This piece joins the output of a robot's wrist-roll reducer to the body that rolls with it, 1,500 times a year. Zero is the reducer's output face, 76 mm across, with twelve M4 threads on a 57 mm circle; forward is positive. The body's joint face is at 22 mm, 128 mm across, with an 84 mm pilot bore 6 mm deep and beyond it an 80 mm hollow, which has room for the heads of the M4 screws. Its four M6 screws stand at ±50 mm across and ±26 mm up, and a 6 mm dowel 53 mm below the axis. Behind zero, the reducer's case is 90 mm across and ends at −2.5 mm, and its screw heads, on a 102 mm circle, reach to −8 mm. A fixed housing, 117 mm inside, ends at 2 mm. A sprung zeroing pin comes in level from the left, looking forward, at −4.5 mm and needs a conical notch at 57 mm radius. A 24 mm shaft passes through the middle. The peak torque is 137 N m.

The notch lies behind the output face, out at 57 mm radius, so the flange has a skirt that reaches back over the reducer. The skirt is 114 mm outside and 93 mm inside. It clears the fixed housing by 1.5 mm all round and the screw heads by 0.5 mm.

Ahead of the housing the piece widens to 128 mm to match the body, and a 4 mm spigot of 83.96 mm centres it. A 1.5 mm deep recess centres the flange on the reducer.

All seats are round and share one axis, so it is turned from 6061-T6 bar; holes and notch follow on the mill. The M6 threads are 12 mm deep, twice their diameter, for aluminium. At 56 mm radius each of those four screws holds 137 / 0.056 / 4 = about 610 N by friction, which is little for an M6. The middle is bored to 44 mm.

CAD program (build123d, mm):

```python
"""Roll flange, along z from the skirt's rear edge, which lies 7.5 mm behind the reducer's output face. z points forward, y up, and x to the zeroing pin."""

import math
from collections import namedtuple
from itertools import accumulate
from build123d import *

STOCK = 4
DRAFT = 2
LEAD = 0.5  # lead-in chamfer of every seat
PILOT_PLAY = 0.04
PITCH = {3: 0.5, 4: 0.7, 5: 0.8, 6: 1, 8: 1.25, 10: 1.5, 12: 1.75}
TAP_DRILL = {3: 2.5, 4: 3.3, 5: 4.2, 6: 5, 8: 6.8, 10: 8.5, 12: 10.2}
CLEARANCE = {3: 3.4, 4: 4.5, 5: 5.5, 6: 6.6, 8: 9, 10: 11, 12: 13.5, 20: 22}
SPLINE_ANGLE = 25
SPLINE_SHIFT = -0.1
SPLINE_PLAY = 0.05
MEETS = {"guide": 38, "A4": 24, "A5": 18, "dowel": 7}
Ring = namedtuple("Ring", "pcd count size start", defaults=[0])  # a circle of screws
RAMP_ANGLE = 30
Wave = namedtuple("Wave", "ratio flange flange_t body depth out_z out_d case_bolts out_bolts shaft stub collar bore")
ROLL_GEAR = Wave(80, 115, 9, 90, 27.5, 21, 76, Ring(102, 12, 4, 15), Ring(57, 12, 4), 40, MEETS["A4"] + 7.5, 1, 30)
WAVE_PILOT = 1.5
NOTCH_D = 4
ROLL_SEAT_X = -215
ROLL_OUT_X = ROLL_SEAT_X + ROLL_GEAR.out_z
BODY_X, BODY_D, BODY_PILOT, BODY_DOWEL = -172, 128, 84, [(0, -53)]
BODY_SCREWS = [(y, z) for y in (-50, 50) for z in (-26, 26)]
A4_GAUGE_X = -198.5
A4_SKIRT_D = 114


def level(z, side=1, x=0, y=0):
    """A face that looks up or down."""
    return Plane((x, y, z), x_dir=(1, 0, 0), z_dir=(0, 0, side))


def along(x, side=1, z=0, y=0):
    """A face that looks forward or backward."""
    return Plane((x, y, z), x_dir=(0, side, 0), z_dir=(side, 0, 0))


def polar(r, angle):
    return r * math.cos(math.radians(angle)), r * math.sin(math.radians(angle))


def spots(ring):
    return [polar(ring.pcd / 2, ring.start + 360 * k / ring.count) for k in range(ring.count)]


def lean(height, angle=DRAFT):
    return height * math.tan(math.radians(angle))


def outline(*corners):
    """A polygon; a third number rounds that corner."""
    with BuildSketch() as sketch:
        with BuildLine():
            Polyline(*[corner[:2] for corner in corners], close=True)
        make_face()
        for x, y, radius in (corner for corner in corners if len(corner) > 2):
            fillet(sketch.vertices().sort_by_distance((x, y, 0))[0], radius)
    return sketch.sketch


def turned(*profile, on=Plane.XY):
    """A solid of revolution about the plane's normal, through (diameter, height) or (diameter, height, corner radius)."""
    with BuildPart() as solid:
        with BuildSketch(Plane(on.origin, on.x_dir, -on.y_dir)):
            add(outline(*[(d / 2, *rest) for d, *rest in profile]))
        revolve(axis=Axis(on.origin, on.z_dir))
    return solid.part


def prism(sketch, on, height, taper=0):
    with BuildPart() as solid:
        with BuildSketch(on):
            add(sketch)
        extrude(amount=height, dir=on.z_dir, taper=taper)
    return solid.part


def rounded_box(width, height, radius, at=(0, 0)):
    with BuildSketch() as sketch:
        with Locations(at):
            RectangleRounded(width, height, radius)
    return sketch.sketch


CENTRE = ((0, 0),)
Facing = namedtuple("Facing", "name on d over cored", defaults=[STOCK + 1, 0])
Pad = namedtuple("Pad", "name on size over", defaults=[STOCK + 1])
Recess = namedtuple("Recess", "name on d depth over cored fit at ramp", defaults=[0, 0, False, CENTRE, 0])
Spigot = namedtuple("Spigot", "name on d depth outer")
Window = namedtuple("Window", "name on size radius depth")
ArcSlot = namedtuple("ArcSlot", "name on r angles width depth")
Groove = namedtuple("Groove", "name on bore d width")
Drilled = namedtuple("Drilled", "name on at d depth reamed", defaults=[False])
Tapped = namedtuple("Tapped", "name on at size depth pitch hole", defaults=[None, None])


def tap_drill(cut):
    """Diameter and full depth of the hole under a thread."""
    pitch = cut.pitch or PITCH[cut.size]
    return cut.size - cut.pitch if cut.pitch else TAP_DRILL[cut.size], cut.hole or cut.depth + 3 * pitch


def drill_point(d):
    return d / 2 / math.tan(math.radians(70))


def lead_of(cut):
    """Depth and width of a recess's lead-in."""
    return (cut.ramp, lean(cut.ramp, RAMP_ANGLE)) if cut.ramp else (LEAD, LEAD)


def removed_by(cut):
    """What one feature takes away, about the origin of its face."""
    if isinstance(cut, Facing):
        return turned((0, 0), (cut.d, 0), (cut.d, cut.over), (0, cut.over))
    if isinstance(cut, Pad):
        return prism(rounded_box(*cut.size, 1), Plane.XY, cut.over)
    if isinstance(cut, Recess):
        depth, width = lead_of(cut)
        mouth = [(cut.d, -depth), (cut.d + 2 * width, 0)] if cut.fit else [(cut.d, cut.over)]
        return turned((0, -cut.depth), (cut.d, -cut.depth), *mouth, (0, cut.over))
    if isinstance(cut, Spigot):
        return turned((cut.d, -cut.depth), (cut.outer, -cut.depth), (cut.outer, 0), (cut.d - 2 * LEAD, 0), (cut.d, -LEAD))
    if isinstance(cut, Window):
        return prism(rounded_box(*cut.size, cut.radius), level(-cut.depth), cut.depth)
    if isinstance(cut, ArcSlot):
        with BuildSketch() as slot:
            SlotArc(Edge.make_circle(cut.r, start_angle=cut.angles[0], end_angle=cut.angles[1]), cut.width)
        return prism(slot.sketch, level(-cut.depth), cut.depth)
    if isinstance(cut, Groove):
        return turned((0, 0), (cut.d, 0), (cut.d, cut.width), (0, cut.width))
    if isinstance(cut, Drilled):
        return turned((0, -cut.depth - drill_point(cut.d)), (cut.d, -cut.depth), (cut.d, 0.5), (0, 0.5))
    d, depth = tap_drill(cut)
    return turned((0, -depth - drill_point(d)), (d, -depth), (d, -cut.depth), (cut.size, -cut.depth), (cut.size, 0.5), (0, 0.5))


def places(cut):
    return [cut.on.location * Pos(x, y) for x, y in getattr(cut, "at", CENTRE)]


def machined(blank, cuts, cores=()):
    """The finished piece: the blank, less its cores, less its machined features."""
    with BuildPart() as piece:
        add(blank)
        for core in cores:
            add(core, mode=Mode.SUBTRACT)
        add([place * chips for cut in cuts for chips in [removed_by(cut)] for place in places(cut)], mode=Mode.SUBTRACT)
    return piece.part


def ring_drilled(name, on, ring, depth):
    return Drilled(name, on, spots(ring), CLEARANCE[ring.size], depth)


def notch(on):
    return Drilled("notch", on, CENTRE, NOTCH_D, 0)


def stepped(steps, inside=False):
    """The corners of a stepped outline as (diameter, z), with a lead-in at both ends."""
    ends = [0, *accumulate(step[1] for step in steps)]
    corners = list(dict.fromkeys(corner for (d, _, *cone), z0, z1 in zip(steps, ends, ends[1:]) for corner in ((d, z0), (*(cone or [d]), z1))))
    (d0, _), (d1, top), edge = corners[0], corners[-1], 2 * LEAD * (1 if inside else -1)
    return [(d0 + edge, 0), (d0, LEAD), *corners[1:-1], (d1, top - LEAD), (d1 + edge, top)]


def turned_piece(outside, inside=None):
    corners = stepped(outside)
    return turned(*corners, *(stepped(inside, True)[::-1] if inside else [(0, corners[-1][1]), (0, 0)]))


BACKLASH = 0.06  # modules, off each tooth of a gear


def half_tooth(module, teeth, r, pressure=20, thicker=-BACKLASH):
    """Half the angle of an involute tooth at that radius; it is thicker than half the pitch by so many modules."""
    def involute(angle):
        return math.tan(angle) - angle

    base = module * teeth / 2 * math.cos(math.radians(pressure))
    return (math.pi / 2 + thicker) / teeth + involute(math.radians(pressure)) - involute(math.acos(min(base / r, 1)))


SplineSizes = namedtuple("SplineSizes", "teeth tip root bore neck")  # bore: of the hub


def spline_sizes(spline):
    return SplineSizes(round(spline.d / spline.module) - 2, *(spline.d - k * spline.module for k in (-2 * SPLINE_SHIFT, 4.5 - 2 * SPLINE_SHIFT, 3, 5)))


def spline_corners(spline, hub=False):
    """The outline of the shaft or of the hub's hole; a tooth of the shaft lies on +x."""
    size = spline_sizes(spline)
    pitch = size.teeth * spline.module
    thicker = 2 * lean(SPLINE_SHIFT, SPLINE_ANGLE) - (0 if hub else SPLINE_PLAY / spline.module)
    flank = [(d / 2, math.degrees(half_tooth(spline.module, size.teeth, d / 2, SPLINE_ANGLE, thicker)))
             for d in ((size.bore - 0.1, pitch, spline.d + 0.1) if hub else (size.root, pitch, size.tip + 0.1))]
    return [polar(r, 360 * k / size.teeth + side * half) for k in range(size.teeth) for side in (-1, 1) for r, half in flank[::-side]]


Hub = namedtuple("Hub", "outside inside keyways cuts spline", defaults=[(), (), None])


def keyed_hub(hub):
    with BuildPart() as piece:
        add(turned_piece(hub.outside, hub.inside))
        for sizes in hub.keyways:
            add(key_bar(*sizes), mode=Mode.SUBTRACT)
        if hub.spline:
            with BuildSketch():
                Polygon(*spline_corners(hub.spline, True), align=None)
            extrude(amount=stepped(hub.inside)[-1][1], mode=Mode.SUBTRACT)
    return machined(piece.part, hub.cuts) if hub.cuts else piece.part


ROLL_SKIRT = 6  # reaches back over the reducer and carries the zeroing notch
ROLL_FLANGE_X = ROLL_OUT_X - WAVE_PILOT - ROLL_SKIRT
ROLL_FACE = BODY_X - ROLL_FLANGE_X
ROLL_FLANGE = Hub([(A4_SKIRT_D, ROLL_SKIRT + 5), (BODY_D, ROLL_FACE - ROLL_SKIRT - 5), (BODY_PILOT - PILOT_PLAY, 4)],
                  [(ROLL_GEAR.body + 3, ROLL_SKIRT), (ROLL_GEAR.out_d + 2 * LEAD, LEAD, ROLL_GEAR.out_d), (ROLL_GEAR.out_d, WAVE_PILOT - LEAD), (44, BODY_X + 4 - ROLL_OUT_X)],
                  cuts=[notch(along(A4_SKIRT_D / 2, 1, A4_GAUGE_X - ROLL_FLANGE_X))])
ROLL_FLANGE_CUTS = [ring_drilled("output screws", level(ROLL_FACE + 4), ROLL_GEAR.out_bolts, BODY_X + 4.5 - ROLL_OUT_X), Tapped("body screws", level(ROLL_FACE), BODY_SCREWS, 6, 12),
                    Drilled("dowel", level(ROLL_FACE), BODY_DOWEL, 6, 11, True)]


def key_bar(width, reach, z0, z1):
    """A key or keyway along +x, out to reach from the axis."""
    return prism(outline((0, -width / 2), (reach, -width / 2), (reach, width / 2), (0, width / 2)), level(z0), z1 - z0)


blank = keyed_hub(ROLL_FLANGE)
cuts = ROLL_FLANGE_CUTS
cores = ()

with BuildPart() as piece:
    add(blank)
    for core in cores:
        add(core, mode=Mode.SUBTRACT)
    add([place * chips for cut in cuts for chips in [removed_by(cut)] for place in places(cut)], mode=Mode.SUBTRACT)

result = piece.part
```
